- Right half of the removable belly skin below a helicopter's mast.
- Datum: mast axis, x forward, y left, z up from the ground.
- Outer surface: the body's lines, supplied as a surface; keel near z 345, about 500 half-wide at z 550.
- Neighbours: seams at x −350, x 378 and z 550; the left half is glued on at y 0.
- M4 threads 3.1 mm under the surface: 13 along z 542, x −295 to 325; two at x 370, two at x −342.
- A 36 mm landing tube crosses at each end seam, with clamps at y −225, 76 mm fore and aft and 48 mm across.
- Cooling fan: 160 mm, blowing down at x 260, y −86.
- Altimeter cable at x 30, y 0, into a round 246 mm radome that is glued on underneath. A stiffening strip takes six 3 mm rivets at the rear.
- Air at 28 m/s, about 0.5 kPa. Sun, rain, stones. Six a year.

This is a large, gently curved skin with small loads, wanted six times a year. Vacuum-forming ASA sheet suits it: one simple tool, and the plastic stands sun and rain. The sides widen all the way up to the seam, so the panel lifts off the tool.

The wall is 3 mm. Seventeen screw holes, 4.5 mm wide, meet the frame's threads; along the sill they are about 52 mm apart, which keeps the long upper edge from lifting in the wind. The panel stops 0.8 mm short of its seams.

The skin needs room to grow and shrink. ASA moves about 0.07 mm per metre and kelvin more than the aluminium frame: over 40 K that is 1.0 mm at the end screws, 357 mm from the middle one. Round holes would give only 0.25 mm, and the skin would strain and crack at its screws. So only the middle hole of the sill is round, and holds the skin fore and aft; the other sixteen are slots 6.5 mm long, lying fore and aft, which give 1.25 mm each way. At the end seams the warm skin grows 1.0 mm into the 1.6 mm gap to the next panel, which also stops 0.8 mm short; that leaves 0.6 mm for the neighbour's own growth. The screws are tightened only lightly, so that the skin can slide under their heads, and a locking patch on their threads keeps them in. The left half moves with this one: its designer is asked for the same slots, about the same middle screw.

Openings are routed after forming. At each end half a slot clears the landing tube by 4 mm and widens round the clamp. The fan opening runs over to the keel, where it meets the left half's. Farther back, a half-round notch in the keel edge lets the altimeter cable through.

The part in build123d (millimetres):

```python
"""Right belly."""

import math
from bisect import bisect
from functools import cache
from itertools import accumulate
from build123d import *

UP = (0, 0, 1)
FORE = (1, 0, 0)
LEFT = (0, 1, 0)
SIDES = (-1, 1)  # right, left
CLEAR = {3: 3.4, 4: 4.5, 5: 5.5, 6: 6.6, 8: 9, 10: 11, 12: 13.5}  # ISO 273 medium
CUT, KEEP = Mode.SUBTRACT, Mode.INTERSECT


def at(x, y, z, way=UP, x_way=None):
    """A place whose z axis points along way."""
    way = Vector(way).normalized()
    x_way = Vector(x_way or (FORE if abs(way.X) < 0.9 else LEFT))
    return Plane((x, y, z), x_way - way * x_way.dot(way), way).location


def outline(points):
    """A face from corners (x, y) or (x, y, radius)."""
    edges, ends = [], []
    for k, point in enumerate(points):
        here, radius = Vector(point[:2]), point[2] if len(point) > 2 else 0
        back, ahead = ((Vector(points[(k + step) % len(points)][:2]) - here).normalized() for step in (-1, 1))
        half = math.radians(back.get_angle(ahead)) / 2
        if radius and half < math.radians(89.5):
            ends.append((here + back * (radius / math.tan(half)), here + ahead * (radius / math.tan(half))))
            edges.append(Edge.make_three_point_arc(ends[-1][0], here + (back + ahead).normalized() * (radius / math.sin(half) - radius), ends[-1][1]))
        else:
            ends.append((here, here))
    edges += [Edge.make_line(a[1], b[0]) for a, b in zip(ends, ends[1:] + ends[:1]) if (a[1] - b[0]).length > 1e-6]
    return Face(Wire(edges))


def oblong(x0, x1, y0, y1, radius=0):
    return [(x0, y0, radius), (x1, y0, radius), (x1, y1, radius), (x0, y1, radius)]


def disc(x, y, diameter):
    return Face(Wire([Edge.make_circle(diameter / 2, Plane((x, y, 0)))]))


def both_ways(half):
    """An outline that is symmetric about its first axis, from its upper half."""
    return [*half, *((p[0], -p[1], *p[2:]) for p in half[::-1] if p[1])]


def prism(shape, axis, start, end):
    """The outline, given in (y, z), (x, z) or (x, y), drawn out along axis X, Y or Z."""
    plane = {"X": Plane.YZ.offset(start), "Y": Plane.XZ.offset(-start), "Z": Plane.XY.offset(start)}[axis]
    face = shape if isinstance(shape, Face) else outline(shape)
    return Solid.extrude(plane * face, Vector({"X": FORE, "Y": LEFT, "Z": UP}[axis]) * (end - start))


def holes(places, diameter, depth, above=1):
    """Plain holes; each place lies on the face, with z pointing out of it."""
    tool = Solid.make_cylinder(diameter / 2, depth + above, Plane((0, 0, -depth)))
    add([tool.moved(place) for place in places], mode=CUT)


SEAM_Z = 550  # the belly ends and the cowls begin here, on the widest line
SKIN = 3
POD_ROWS = [
    (-860, 432, (35, 434), (72, 470), (80, 550, 25), (66, 592), (48, 606), (36, 622), (30, 642), (17, 652), 653),
    (-830, 430, (38, 432), (78, 468), (86, 550, 26), (72, 594), (52, 610), (39, 626), (32, 645), (18, 655), 656),
    (-785, 426, (50, 428), (102, 464), (118, 550, 28), (100, 598), (76, 620), (56, 638), (42, 655), (22, 665), 667),
    (-755, 423, (62, 425), (125, 460), (148, 550, 32), (130, 618), (106, 652), (82, 678), (58, 696), (30, 705), 708),
    (-725, 419, (74, 421), (150, 457), (180, 550, 38), (165, 660), (142, 730), (112, 772), (78, 796), (40, 808), 812),
    (-688, 414, (88, 417), (178, 453), (214, 550, 44), (204, 705), (184, 800), (148, 856), (102, 886), (52, 900), 904),
    (-640, 408, (104, 411), (210, 448), (252, 550, 48), (240, 725), (212, 830), (168, 888), (114, 920), (58, 934), 938),
    (-560, 396, (125, 400), (255, 442), (302, 550, 50), (276, 735), (238, 848), (180, 906), (120, 936), (60, 951), 955),
    (-470, 383, (145, 387), (298, 436), (350, 550, 50), (316, 740), (252, 858), (184, 912), (124, 950), (62, 971), 975),
    (-345, 365, (168, 369), (348, 428), (408, 550, 50), (368, 735), (278, 862), (190, 905), (130, 975), (66, 1001), 1005),
    (-230, 354, (185, 358), (385, 422), (452, 550, 50), (408, 730), (300, 862), (200, 908), (148, 1000), (74, 1030), 1034),
    (-120, 348, (195, 352), (410, 418), (482, 550, 50), (436, 728), (318, 864), (216, 914), (168, 1028), (84, 1056), 1059),
    (0, 345, (200, 349), (424, 416), (498, 550, 50), (452, 728), (328, 866), (226, 918), (172, 1040), (88, 1061), 1062),
    (110, 345, (200, 349), (428, 416), (503, 550, 50), (458, 728), (332, 868), (220, 918), (150, 1038), (78, 1058), 1059),
    (200, 347, (200, 351), (428, 418), (504, 550, 50), (460, 728), (334, 868), (206, 916), (142, 992), (74, 1014), 1016),
    (290, 351, (200, 355), (426, 420), (502, 550, 50), (460, 728), (334, 870), (200, 908), (134, 950), (70, 965), 967),
    (372, 357, (200, 361), (422, 424), (497, 550, 50), (460, 728), (330, 872), (196, 894), (128, 920), (66, 933), 936),
    (560, 378, (196, 382), (404, 438), (476, 550, 48), (450, 720), (312, 860), (182, 834), (118, 872), (60, 891), 895),
    (748, 408, (180, 412), (368, 462), (430, 550, 44), (410, 696), (280, 828), (168, 764), (108, 802), (55, 829), 833),
    (850, 444, (160, 447), (325, 484), (382, 565, 38), (360, 683), (246, 780), (150, 734), (96, 769), (48, 788), 792),
    (940, 484, (128, 487), (255, 515), (302, 582, 30), (286, 668), (194, 728), (122, 708), (78, 731), (39, 743), 746),
    (1005, 526, (90, 528), (174, 548), (206, 598, 21), (190, 654), (134, 686), (88, 685), (56, 694), (28, 699), 700),
    (1042, 563, (50, 564), (95, 577), (113, 608, 12), (102, 638), (74, 654), (50, 657), (31, 660), (15, 662), 662),
    (1055, 600, (10, 600), (19, 603), (23, 612, 3), (21, 619), (15, 622), (10, 623), (6, 624), (3, 624), 624),
]


def hermite(knots, values, s):
    """A curve through the values that never overshoots them."""
    k = min(max(bisect(knots, s) - 1, 0), len(knots) - 2)
    rate = lambda i: [(b - a) / (knots[i + 1] - knots[i]) for a, b in zip(values[i], values[i + 1])]
    slope = lambda i: rate(0) if i == 0 else rate(i - 1) if i == len(knots) - 1 else [2 * p * q / (p + q) if p * q > 0 else 0 for p, q in zip(rate(i - 1), rate(i))]
    h = knots[k + 1] - knots[k]
    t = (s - knots[k]) / h
    return [(1 + 2 * t) * (1 - t) ** 2 * a + t * (1 - t) ** 2 * h * p + t * t * (3 - 2 * t) * b + t * t * (t - 1) * h * q for a, b, p, q in zip(values[k], values[k + 1], slope(k), slope(k + 1))]


def blend(points, u):
    """The cubic B-spline that a list of points steers, at u."""
    i, t = math.floor(u), u % 1
    weights = ((1 - t) ** 3 / 6, (3 * t ** 3 - 6 * t * t + 4) / 6, (-3 * t ** 3 + 3 * t * t + 3 * t + 1) / 6, t ** 3 / 6)
    return [sum(w * p for w, p in zip(weights, column)) for column in zip(*(points(i + k) for k in (-1, 0, 1, 2)))]


POD_NET = [[x, 0, keel, *bottom, *bilge, beam - 0.1 * band, mid - band, beam, mid, beam, mid + band, *flank, *shoulder, *foot, *side, *ridge, 0, crown]
           for x, keel, bottom, bilge, (beam, mid, band), flank, shoulder, foot, side, ridge, crown in POD_ROWS]
POD_RUN = [0, *accumulate(math.hypot(b[0] - a[0], 0.7 * max(abs(q - p) for p, q in zip(a[1:], b[1:]))) for a, b in zip(POD_NET, POD_NET[1:]))]
POD_STEPS = 56


@cache
def pod_station(k):
    return hermite(POD_RUN, POD_NET, k * POD_RUN[-1] / POD_STEPS) if 0 <= k <= POD_STEPS else [2 * a - b for a, b in zip(*map(pod_station, (0, 1) if k < 0 else (POD_STEPS, POD_STEPS - 1)))]


def pod_point(u, v):
    """The outside of the pod: u runs from the keel (0) up the right side to the crown (11) and on down the left, v from the tail (0) to the nose."""
    x, *net = blend(pod_station, v)
    corner = lambda i: (-net[2 * (i % 22)], net[2 * (i % 22) + 1]) if i % 22 <= 11 else (net[2 * (22 - i % 22)], net[2 * (22 - i % 22) + 1])
    return Vector(x, *blend(corner, u))


def pod_normal(u, v):
    return (pod_point(u, v + 0.01) - pod_point(u, v - 0.01)).cross(pod_point(u + 0.01, v) - pod_point(u - 0.01, v)).normalized()


def solve(rising, goal, low, high):
    for _ in range(32):
        low, high = ((low + high) / 2, high) if rising((low + high) / 2) < goal else (low, (low + high) / 2)
    return low


@cache
def pod_v(x):
    return solve(lambda v: pod_point(0, v).X, x, 0, POD_STEPS)


def on_pod(x, u, side=-1):
    """The place on the outside at station x, with z pointing out."""
    u = u if side < 0 else 22 - u
    return at(*pod_point(u, pod_v(x)), pod_normal(u, pod_v(x)))


def u_at(x, z=None, top=None, bottom=None):
    """u at station x: at height z, or at a half breadth on top or underneath."""
    point = lambda u: pod_point(u, pod_v(x))
    if z is not None:
        return solve(lambda u: point(u).Z, z, 0, 11)
    return solve(lambda u: point(u).Y, -top, 5, 11) if top is not None else solve(lambda u: -point(u).Y, bottom, 0, 4)


def on_flank(x, z, side):
    return on_pod(x, u_at(x, z), side)


@cache
def pod_ring(v, depth):
    points = [pod_point(u / 2, v) - pod_normal(u / 2, v) * depth for u in range(44)]
    return Wire([Edge.make_spline(points, periodic=True, parameters=list(range(45)))])


@cache
def pod_body(depth=0):
    """The solid that lies depth under the outside."""
    ends = []
    for v, back in ((0, -0.5), (POD_STEPS, 1)):
        points = [pod_point(u / 2, v) - pod_normal(u / 2, v) * depth for u in range(44)]
        ends.append(Wire([Edge.make_spline([(pod_point(0, v).X - back * depth, p.Y, p.Z) for p in points], periodic=True, parameters=list(range(45)))]))
    return Solid.make_loft([ends[0], *(pod_ring(v, depth) for v in range(1, POD_STEPS)), ends[1]])


def pod_layer(region, outer, inner):
    """What lies in the region between two depths under the outside."""
    add(region)
    add(pod_body(outer), mode=KEEP)
    add(pod_body(inner), mode=CUT)


NOSE_X = 748
FRONT_X = 378
REAR_X = -350
TAIL_X = -830
HATCH_Y = 272
GAP = 0.8  # each panel stops this short of its seam
EDGE = 8  # from a seam to its screws
FAR = 1300
LEG_D = 36
SADDLE_Y = 225
TURRET_X = 590
TURRET_R = 132
VENT_X, VENT_Y, VENT_SIZE = 665, 305, (96, 44)
RADOME_X = 30
VIDEO_ANTENNA_X = -690
FAN_X = 260
FAN_Y = 86


def block(x0, x1, y0, y1, z0, z1):
    return prism(oblong(x0, x1, min(y0, y1), max(y0, y1)), "Z", z0, z1)


def spread(start, end, count):
    return [start + (end - start) * k / (count - 1) for k in range(count)]


def leg_notch(x):
    """The slot for a cross tube, wider at its saddles."""
    narrow, wide = LEG_D / 2 + 4, 44
    half = [(x + narrow, SADDLE_Y - 28, 5), (x + wide, SADDLE_Y - 28, 5), (x + wide, SADDLE_Y + 28, 5), (x + narrow, SADDLE_Y + 28, 5), (x + narrow, 345, 15)]
    half += [(2 * x - p[0], *p[1:]) for p in half[::-1]]
    return both_ways(half)


def sill_screws(x0, x1, count, above, side):
    return [on_flank(x, SEAM_Z + (EDGE if above else -EDGE), side) for x in spread(x0, x1, count)]


def hoop_screws(x, side, z=(), top=(), bottom=()):
    return [on_pod(x, u, side) for u in (*(u_at(x, h) for h in z), *(u_at(x, top=y) for y in top), *(u_at(x, bottom=y) for y in bottom))]


@cache
def cowl_screws(panel, side):
    """The M4 screws of one side of a panel, into frames and sills."""
    nose, front, rear, tail = NOSE_X - EDGE, FRONT_X - EDGE, REAR_X - EDGE, TAIL_X + 11
    return {
        "nose dome": lambda: hoop_screws(nose + 2 * EDGE, side, z=(480, 604, 725), top=(250, 50), bottom=(120, 280)),
        "front belly": lambda: sill_screws(425, 700, 7, False, side) + hoop_screws(nose, side, z=(495,), bottom=(200, 320)) + hoop_screws(front + 2 * EDGE, side, z=(455, 500)),
        "centre belly": lambda: sill_screws(-295, 325, 13, False, side) + hoop_screws(front, side, z=(455, 500)) + hoop_screws(rear + 2 * EDGE, side, z=(470, 505)),
        "rear belly": lambda: sill_screws(-770, -406, 15, False, side) + hoop_screws(rear, side, z=(470, 505)) + hoop_screws(tail, side, z=(490, 520)),
        "front cowl": lambda: sill_screws(450, 675, 2, True, side) + hoop_screws(nose, side, z=(580, 665, 760)) + hoop_screws(front + 2 * EDGE, side, z=(580, 725, 850)),
        "hatch": lambda: hoop_screws(nose, side, top=(HATCH_Y - 23, 70)) + hoop_screws(front + 2 * EDGE, side, top=(HATCH_Y - 23, 70)),
        "door": lambda: sill_screws(-265, 295, 4, True, side) + hoop_screws(front, side, z=(580, 725, 850)) + hoop_screws(rear + 2 * EDGE, side, z=(580, 680, 765)),
        "mast fairing": lambda: hoop_screws(front, side, top=(250, 70)),
        "rear cowl": lambda: sill_screws(-730, -575, 3, True, side) + hoop_screws(tail, side, z=(580,)) + hoop_screws(rear, side, z=(750, 860), top=(45,)),
        "fuel door": lambda: sill_screws(-505, -425, 2, True, side) + hoop_screws(rear, side, z=(600, 705)),
    }[panel]()


def panel_screws(*panels):
    return [place for panel in panels for side in SIDES for place in cowl_screws(panel, side)]


DOUBLERS = {  # strips riveted behind the skin: the panel, and the rivets as x, z
    "tail doubler": ("rear belly", [(-635, z) for z in (484, 502, 520)]),
    "rear leg doubler": ("rear belly", [(x, z) for x in (-432, -408) for z in (420, 440, 460)]),
    "centre doubler": ("centre belly", [(x, z) for x in (-306, -284) for z in (415, 435, 455)]),
    "pylon doubler": ("rear cowl", list(zip(spread(-259, -292, 4), spread(921, 966, 4)))),
}


def doubler_rivets(panel, sides=SIDES):
    return [on_flank(x, z, side) for side in sides for on, points in DOUBLERS.values() if on == panel for x, z in points]


def through_skin(places, diameter):
    holes(places, diameter, 12, 3)


MIDDLE_X = 15  # the sill's middle screw, which holds the skin fore and aft
SLOT_L = 6.5  # at the other screws the skin slides 1.25 mm each way, as it grows and shrinks


def slots_through_skin(places, width, length):
    """Slots that lie fore and aft."""
    tool = prism(oblong(-length / 2, length / 2, -width / 2, width / 2, width / 2), "Z", -12, 3)
    add([tool.moved(place) for place in places], mode=CUT)


def vent_outline(side, more=0):
    length, width = VENT_SIZE[0] / 2 + more, VENT_SIZE[1] / 2 + more
    return oblong(VENT_X - length, VENT_X + length, side * VENT_Y - width, side * VENT_Y + width, width)


BELLY_CUTS = {  # seen from below
    "front belly": [leg_notch(FRONT_X), disc(TURRET_X, 0, 2 * TURRET_R + 8), *(vent_outline(side) for side in SIDES)],
    "centre belly": [leg_notch(FRONT_X), leg_notch(REAR_X), disc(RADOME_X, 0, 60), oblong(FAN_X - 78, FAN_X + 78, -FAN_Y - 78, FAN_Y + 78, 70)],
    "rear belly": [leg_notch(REAR_X), disc(VIDEO_ANTENNA_X, 0, 70)],
}
KEEL_GAP = 0.18  # the centre belly is formed in halves, which are glued along the keel
panel = "centre belly"
x0 = REAR_X + GAP
x1 = FRONT_X - GAP
across = (-FAR, -KEEL_GAP / 2)
more_holes = ()

with BuildPart() as part:
    pod_layer(block(x0, x1, *across, 0, SEAM_Z - GAP), 0, SKIN)
    add([prism(cut, "Z", 0, 520) for cut in BELLY_CUTS[panel]], mode=CUT)
    screws = panel_screws(panel)
    through_skin([place for place in screws if abs(place.position.X - MIDDLE_X) < 1], CLEAR[4])
    slots_through_skin([place for place in screws if abs(place.position.X - MIDDLE_X) >= 1], CLEAR[4], SLOT_L)
    rivets = [rivet for rivet in doubler_rivets(panel) if across[0] < rivet.position.Y < across[1]]
    if rivets:
        through_skin(rivets, 3.1)
    for place, diameter in more_holes:
        through_skin([place], diameter)

result = part.part
```
